- Each robot arm is lifted by a fork truck through four of these, two in line on each side: 1,600 a year.
- It sits on an upright machined iron pad, 154 mm along the tine and 88 mm high. Datum: the pad's centre.
- The pad has two M16 threads, 28 mm deep, 36 mm either side of the datum along the tine.
- The tine is 80 × 40 mm, and needs at least 10 mm of play each way, clear of any screw head.
- Load: 10 kN upward, when two pockets carry a 2,000 kg arm. Its line lies up to 90 mm out from the pad.
- The truck driver can't see the far pocket, so expect knocks. Outdoors at times.

A closed loop round the tine is what rectangular hollow section already is, so I saw 140 mm lengths of 140 × 80 × 10 tube. The opening is 120 × 60 mm. The M16 heads take 16 mm of the width and leave 104, enough for the 80 mm tine.

If the upper wall worked alone as a cantilever, 10 kN at 80 mm from the inner wall would give 800,000 / (140 × 10² / 6) = 343 MPa. That calls for S355, though the closed section shares the load.

The screws go in from inside. A slot of 100 × 28 mm in the outer wall has its round ends right over them, and passes the 24 mm heads and the key. The two holes are 17.5 mm. Paint finishes it.

CAD program (FreeCAD, mm):

```python
"""Fork pocket, drawn lying on its inner wall: the pad's centre is the origin, x runs along the tine, and z points out from the pad. On the robot, y is upright."""

import FreeCAD as App
import Part
from FreeCAD import Vector

CLEARANCE = {3: 3.4, 4: 4.5, 5: 5.5, 6: 6.6, 8: 9, 10: 11, 12: 13.5, 16: 17.5, 20: 24}
POCKET_WIDE, POCKET_HIGH, POCKET_LONG, POCKET_WALL, POCKET_CORNER = 140, 80, 140, 10, 15  # one fork passes through both pockets of a side
POCKET_SCREWS = [(-36, 0), (36, 0)]


def rounded_bar(high, wide, radius):
    """A bar along x, centred in the pocket, with its long edges rounded."""
    corner = Vector(-POCKET_LONG / 2, -high / 2, (POCKET_WIDE - wide) / 2)
    bar = Part.makeBox(POCKET_LONG, high, wide, corner)
    return bar.makeFillet(radius, [e for e in bar.Edges if e.BoundBox.XLength > POCKET_LONG / 2])


def slot(long, wide, z, height):
    """A slot along x with round ends, from z upward."""
    x, r = (long - wide) / 2, wide / 2
    wire = Part.Wire([
        Part.LineSegment(Vector(-x, -r, z), Vector(x, -r, z)).toShape(),
        Part.Arc(Vector(x, -r, z), Vector(x + r, 0, z), Vector(x, r, z)).toShape(),
        Part.LineSegment(Vector(x, r, z), Vector(-x, r, z)).toShape(),
        Part.Arc(Vector(-x, r, z), Vector(-x - r, 0, z), Vector(-x, -r, z)).toShape(),
    ])
    return Part.Face(wire).extrude(Vector(0, 0, height))


pocket = rounded_bar(POCKET_HIGH, POCKET_WIDE, POCKET_CORNER)
pocket = pocket.cut(rounded_bar(POCKET_HIGH - 2 * POCKET_WALL, POCKET_WIDE - 2 * POCKET_WALL, POCKET_CORNER - POCKET_WALL))

# Slot for the key
pocket = pocket.cut(slot(100, 28, POCKET_WIDE - POCKET_WALL - 1, POCKET_WALL + 2))

# Screw holes
for x, y in POCKET_SCREWS:
    pocket = pocket.cut(Part.makeCylinder(CLEARANCE[16] / 2, POCKET_WALL + 2, Vector(x, y, -1)))

result = pocket
Part.show(result)
```
